The main case of a robot joint holds output bearing, gear ring and stator on one axis and bolts to the frame. Depths run rearward from its mounting face, angles from the cable side. In front are a frame with nine M2.5 screws on a 75.5 mm circle, first at 20°, a 43 mm centring bore, and a hole for a 4 mm peg, 2.5 mm long, at 30 mm radius and 0°. Inside are a 42 × 7 mm bearing from 1 mm, with snap ring; a 46.02 mm gear ring from 9.4 mm, whose six dogs, 4 mm wide and 2.2 mm long at 22.25 mm radius, point forward at 30° and every 60°; a stator of 48 mm bore with a flat at 23.7 mm, from 7.5 to 15.2 mm; a 67.4 mm rotor; and five leads passing it at 36.7 mm radius. A lid with a 68.26 mm spigot closes it at 23.4 mm, held on the same circle by six M2 screws and, at 60°, 180° and 300°, by the three M2.5 screws of a rear mounting. Peak loads are 10.5 N m from the ring and 0.92 kN at each end in tilt. 20,000 a year.

Everything here must share one axis, so I make it one piece: an A380 die casting with the motor room and lead duct cored, then all seats cut in one set-up. Room and duct have 1.5° of draft. Straight over its 23.4 mm, the outside would drag in the die, so I give it 1°: it widens toward the lid by 0.4 mm a side. I ask the lid's designer for a rim wider by the same 0.4 mm a side, or the case stands proud of it at the seam.

The difficult place is between gear ring and stator. The 46 mm and 47.9 mm seats leave a sleeve of 0.95 mm, and 0.65 mm behind the stator's flat. It centres the ring and takes its share of the tilt, but I don't leave the torque to it and its bond alone. Six pockets in the solid shoulder ahead of it can take all of that, about 79 N each at 22.25 mm radius.

The rotor runs in a 68.3 mm bore with 0.45 mm to spare, inside a barrel wall of 1.2 mm, 1.5 mm at the lid. That wall can't hold threads, so nine lugs do, tapped from both ends. The duct bulges out to 39.2 mm radius, 39.6 mm at the lid, still inside the lugs. A 43 mm ring, 2 mm high, centres the frame. The bearing seat is 0.01 mm under size, with a snap-ring groove behind it.

CAD program (build123d, mm):

```python
"""Front housing."""

import math
from build123d import *

CASE_D = 80.5
HEIGHT = 36.5
BARREL_D = 70.5
LUGS = 9
LUG_R = 2.5
LUG_CIRCLE = CASE_D / 2 - LUG_R
LUG_ANGLES = [(k + 0.5) * 360 / LUGS for k in range(LUGS)]
BLEND_R = 2.1
DUCT_R = 39.2
DUCT_W = 9.6
DUCT_CORNER = 1.8
SEAM_Z = 23.4
EAR_ANGLES = LUG_ANGLES[1::3]
RING_D = 43
RING_BORE = 38
RING_H = 2
PEG_D = 4
PEG_H = 2.5  # a flat link on the flange passes 0.5 over it
PEG_X = 30
FOOT_R = 0.4
EDGE = 0.2  # edge break
LEAD = 0.3  # lead-in of seats and spigots
DRAFT = 1.5  # in the motor room and the duct
OUTER_DRAFT = 1  # the outside widens toward the lid
M2 = (2, 0.4, 1.6, 2.2)
M2_5 = (2.5, 0.45, 2.05, 2.8)
DRILL_POINT = 140
RUN_OUT = 3  # pitches that a blind hole is drilled past its thread
MOUNT_THREAD_L = 6
FLANGE_Z = -3
COVER_Z = FLANGE_Z + HEIGHT
OUTPUT_BEARING = (30, 42, 7)  # 6806-2RS
BEARING_Z = 1
BEARING_PRESS = 0.01  # M7 seats of the pressed outer rings
CLIP_GROOVE_D = 43.2
CLIP_GROOVE_W = 0.7
CLIP_Z = BEARING_Z + OUTPUT_BEARING[2]
GEAR_D = 46
GEAR_Z = 9.4
DOG_ANGLES = [30 + 60 * k for k in range(6)]
DOG_X = 22.75
DOG_W, DOG_L, DOG_R = 4, 2.2, 1.15
DOG_PLAY = 0.05  # a side
STATOR_Z = 7.5  # leaves the rear end turns room under the rotor's web
STATOR_BORE = 48
STATOR_FLAT_X = 23.7
STATOR_PLAY = 0.1  # bonded; the ring gear swells the sleeve by 0.02
FLOOR_Z = 1.5
CASE_BORE = 68.3
CASE_BORE_Z = 6.2
CAST_BORE = 66.7  # at the floor
BOSS_D = 49  # at the stator's shoulder
SLEEVE_Z = 15.6  # end of the sleeve between ring gear and stator
CAST_FILLET = 0.8
DUCT_BORE_X = 37.9
DUCT_BORE_W = 7.2
DUCT_BORE_R = 1.4
CASE_THREAD_L = 5.5
CASE_SCREW_ANGLES = [a for a in LUG_ANGLES if a not in EAR_ANGLES]


def polar(radius, angle):
    return radius * math.cos(math.radians(angle)), radius * math.sin(math.radians(angle))


def around(radius, angles, z=0):
    """Places on a circle, each with its x pointing outward."""
    return [Location((*polar(radius, a), z), a) for a in angles]


def slope(length, angle):
    return length * math.tan(math.radians(angle))


def broken(corners):
    """The (diameter, z) points of a profile whose corners (diameter, z[, chamfer]) have their chamfers cut."""
    points = []
    for k, (d, z, *size) in enumerate(corners):
        for other in (corners[k - 1], corners[(k + 1) % len(corners)]) if size else ():
            share = size[0] / math.hypot((other[0] - d) / 2, other[1] - z)
            points.append((d + (other[0] - d) * share, z + (other[1] - z) * share))
        if not size:
            points.append((d, z))
    return points


def half_section(*corners):
    """The sketch that is revolved about Z, from corners (diameter, z[, chamfer])."""
    with BuildSketch(Plane.XZ) as section:
        with BuildLine():
            Polyline([(d / 2, z) for d, z in broken(corners)], close=True)
        make_face()
    return section.sketch


def tapped_section(thread, length, through=False):
    """A countersunk tapped hole that runs from z = 0 toward +z; a blind one ends in its tap drill's point."""
    d, pitch, drill, _ = thread
    mouth = [(0, 0), (d + EDGE, 0), (d, EDGE / 2), (d, length)]
    bottom = length + RUN_OUT * pitch
    return half_section(*mouth, *([(0, length)] if through else [(drill, length), (drill, bottom), (0, bottom + slope(drill / 2, 90 - DRILL_POINT / 2))]))


def tapped_hole(thread, length, through=False):
    with BuildPart() as hole:
        revolve(tapped_section(thread, length, through), Axis.Z)
    return hole.part


def facing_front(places):
    return [place * Rot(180, 0, 0) for place in places]


def case_outline(z, grow=0.0):
    """The barrel with its lugs and the duct for the leads, blended; grow offsets it outward."""
    barrel, lug = BARREL_D / 2 + grow, LUG_R + grow
    with BuildSketch(Plane.XY.offset(z)) as outline:
        with Locations((DUCT_R, 0)):
            Rectangle(DUCT_R, DUCT_W + 2 * grow)
        Circle(DUCT_R + grow, mode=Mode.INTERSECT)
        fillet(outline.vertices().group_by(Axis.X)[-1], DUCT_CORNER + grow)
        with Locations(around(LUG_CIRCLE - LUG_R, LUG_ANGLES)):
            SlotCenterToCenter(2 * LUG_R, 2 * lug)
        Circle(barrel)
        fillet([v for v in outline.vertices() if abs(math.hypot(v.X, v.Y) - barrel) < 1e-4], BLEND_R - grow)
    return outline.sketch


def motor_room():
    """The cored room round the stator's boss, with the duct."""
    depth = COVER_Z - FLOOR_Z
    with BuildPart() as room:
        boss = BOSS_D + 2 * slope(STATOR_Z - FLOOR_Z, DRAFT)
        revolve(half_section((boss, FLOOR_Z), (CAST_BORE, FLOOR_Z), (CAST_BORE + 2 * slope(depth, DRAFT), COVER_Z), (boss - 2 * slope(depth, DRAFT), COVER_Z)), Axis.Z)
        fillet(room.edges().group_by(Axis.Z)[0], CAST_FILLET)
        with BuildSketch(Plane.XY.offset(SEAM_Z + 1)):
            with Locations((DUCT_BORE_X, 0)):
                RectangleRounded(DUCT_W, DUCT_BORE_W, DUCT_BORE_R, align=(Align.MAX, Align.CENTER))
        extrude(amount=FLOOR_Z - SEAM_Z - 1, taper=DRAFT)
    return room.part


def spigot(d, height):
    """A round boss before the front plate, blended at its foot."""
    with BuildPart() as boss:
        with BuildSketch(Plane.XZ):
            with BuildLine():
                Polyline((d / 2, -FOOT_R), (d / 2, EDGE - height), (d / 2 - EDGE, -height), (0, -height), (0, 0), (d / 2 + FOOT_R, 0))
                RadiusArc((d / 2 + FOOT_R, 0), (d / 2, -FOOT_R), -FOOT_R)
            make_face()
        revolve(axis=Axis.Z)
    return boss.part


DOG_Z = GEAR_Z - DOG_L
DOG_FLOOR_Z = DOG_Z - EDGE
OUTPUT_SEAT_D = OUTPUT_BEARING[1] - BEARING_PRESS
SLEEVE_D = STATOR_BORE - STATOR_PLAY
SLEEVE_FLAT_X = STATOR_FLAT_X - STATOR_PLAY / 2


def dog_sketch(z, grow=0.0):
    """The ring gear's dogs, run on into the bore; grow gives their pockets."""
    with BuildSketch(Plane.XY.offset(z)) as dogs:
        with Locations(around(DOG_X + grow, DOG_ANGLES)):
            RectangleRounded(DOG_W, DOG_W + 2 * grow, DOG_R + grow, align=(Align.MAX, Align.CENTER))
    return dogs.sketch


with BuildPart() as housing:
    loft([case_outline(0), case_outline(SEAM_Z, slope(SEAM_Z, OUTER_DRAFT))], ruled=True)  # the lid's rim needs the wider outline too
    chamfer(housing.edges().filter_by(Plane.XY), EDGE)  # the rear edge marks the seam
    add(spigot(RING_D, RING_H))  # centres the actuator in its frame
    with Locations((PEG_X, 0)):
        add(spigot(PEG_D, PEG_H))
    add(motor_room(), mode=Mode.SUBTRACT)
    revolve(half_section((0, -RING_H), (RING_BORE + EDGE, -RING_H), (RING_BORE, EDGE / 2 - RING_H), (RING_BORE, BEARING_Z), (OUTPUT_SEAT_D, BEARING_Z),
                         (OUTPUT_SEAT_D, CLIP_Z), (CLIP_GROOVE_D, CLIP_Z), (CLIP_GROOVE_D, CLIP_Z + CLIP_GROOVE_W), (OUTPUT_SEAT_D, CLIP_Z + CLIP_GROOVE_W),
                         (OUTPUT_SEAT_D, GEAR_Z, LEAD), (GEAR_D, GEAR_Z), (GEAR_D, SLEEVE_Z, LEAD), (SLEEVE_D, SLEEVE_Z, LEAD), (SLEEVE_D, STATOR_Z),
                         (CAST_BORE - 2, STATOR_Z), (CAST_BORE - 2, CASE_BORE_Z), (CASE_BORE, CASE_BORE_Z), (CASE_BORE, SEAM_Z - LEAD), (CASE_BORE + 2 * LEAD, SEAM_Z), (0, SEAM_Z)),
            Axis.Z, mode=Mode.SUBTRACT)
    with Locations((SLEEVE_FLAT_X, 0, STATOR_Z)):  # the flat that clocks the stator
        Box(2, DUCT_W, SLEEVE_Z - STATOR_Z, align=(Align.MIN, Align.CENTER, Align.MIN), mode=Mode.SUBTRACT)
    extrude(dog_sketch(DOG_FLOOR_Z, DOG_PLAY), GEAR_Z - DOG_FLOOR_Z, mode=Mode.SUBTRACT)  # pockets in the solid shoulder for the ring gear's dogs
    with Locations(around(LUG_CIRCLE, LUG_ANGLES)):
        add(tapped_hole(M2_5, MOUNT_THREAD_L), mode=Mode.SUBTRACT)
    with Locations(facing_front(around(LUG_CIRCLE, CASE_SCREW_ANGLES, SEAM_Z))):
        add(tapped_hole(M2, CASE_THREAD_L), mode=Mode.SUBTRACT)
    with Locations(facing_front(around(LUG_CIRCLE, EAR_ANGLES, SEAM_Z))):  # rear mounting threads, whose screws also clamp the lid
        add(tapped_hole(M2_5, MOUNT_THREAD_L), mode=Mode.SUBTRACT)

result = housing.part
```
